A soft PVC bellows bends each digit of an exercise glove. This part closes its far end and ties it to a cap on the fingertip. Distances run from the bellows' end face, outward.

- Bellows' end: 9.95 mm outside, bored 8.8 mm for 5.2 mm inward. The joint is made with PVC solvent cement and stays airtight at 150 kPa.
- The cap has a rib across the axis, from 1.05 to 2.55 mm at its open side; draft thickens it to 1.7 mm at the bottom of the seat. It has a 7.7 mm seat, entered from the side through a 6.3 mm throat.
- Beyond the rib there is room to 5 mm along the axis and 5.5 mm to each side of it.
- The bellows pushes outward with up to 20 N and pulls back with 11 N.
- It must snap into the cap by hand, after the cement has cured.
- Volume: 100,000 a year.

Two joints meet here: one for good, one that snaps. TPU suits both, since it takes the PVC's cement and gives enough to pass a narrow throat. It is injection-moulded, parted along its axis, with a core pin from the open end.

The pilot is 8.75 mm across and 5 mm long. Clear of its 0.5 mm lead-in, its cemented area is 124 mm², so 20 N shears it with only 0.16 MPa. A 9.95 mm flange, 1 mm thick, covers the bellows' end and bears on the near side of the rib when the bellows pushes. Beyond the rib a 10.6 mm button takes the pull.

Between them runs a 7.6 mm hub, 1.7 mm long, for the rib. That leaves 0.2 mm of play at the open side and none at the bottom of the seat, where the flange gives the last few hundredths. The hub has to shrink by 1.3 mm in the throat, so it is hollow, with a wall of about 1.1 mm.

In a hard TPU, of 70 Shore D, that is not enough: the closed end starts only 0.5 mm beyond the hub and keeps it round. Reckoned as solid, 7.6 by 1.5 mm, the hub takes about 580 N to squeeze by 17 % at 300 MPa, and even half of that is too much for a hand. So the plug is moulded in TPU of 85 Shore A, with about 30 MPa, which takes 60 N at most. The button, 1.45 mm thick at its root, bears the pull of 11 N with 1.4 MPa, which strains this soft grade by about 5 %. The end is closed, and tapers to a blunt nib at 4.7 mm, within the room given.

The part in CadQuery (millimetres):

```python
"""Tip plug, moulded in TPU of 85 Shore A and bonded into the bellows' end. x runs outward along the axis; the bellows' end face lies at x = 3."""

import cadquery as cq

LAP = 3  # x of the bellows' end face
SOCKET_ID = 10
SPIGOT_HOLE = 8.8
BOND_PLAY = 0.05
SPIGOT_D = SOCKET_ID - BOND_PLAY
CAP_SEAT = 7.7
BUTTON_D, BUTTON_AT, BUTTON_T, BUTTON_NIB, PILOT_L, PLUG_WALL = 10.6, 5.7, 1, 7.7, 5, 1

pilot, hub, flange, end = (SPIGOT_HOLE - BOND_PLAY) / 2, CAP_SEAT / 2 - 0.05, LAP + PLUG_WALL, LAP - PILOT_L
plug = (
    cq.Workplane("XY")
    .polyline([
        (end, pilot - PLUG_WALL), (LAP - 0.5, pilot - PLUG_WALL - 0.1), (LAP, hub - 1.1), (BUTTON_AT + 0.5, hub - 1.2), (BUTTON_AT + 0.5, 0), (BUTTON_NIB, 0), (BUTTON_NIB, 2),
        (BUTTON_AT + BUTTON_T, BUTTON_D / 2), (BUTTON_AT, BUTTON_D / 2), (BUTTON_AT, hub), (flange, hub), (flange, SPIGOT_D / 2), (LAP, SPIGOT_D / 2), (LAP, pilot),
        (end + 0.5, pilot), (end, pilot - 0.3),
    ])
    .close()
    .revolve(360, (0, 0, 0), (1, 0, 0))
)

result = plug
```
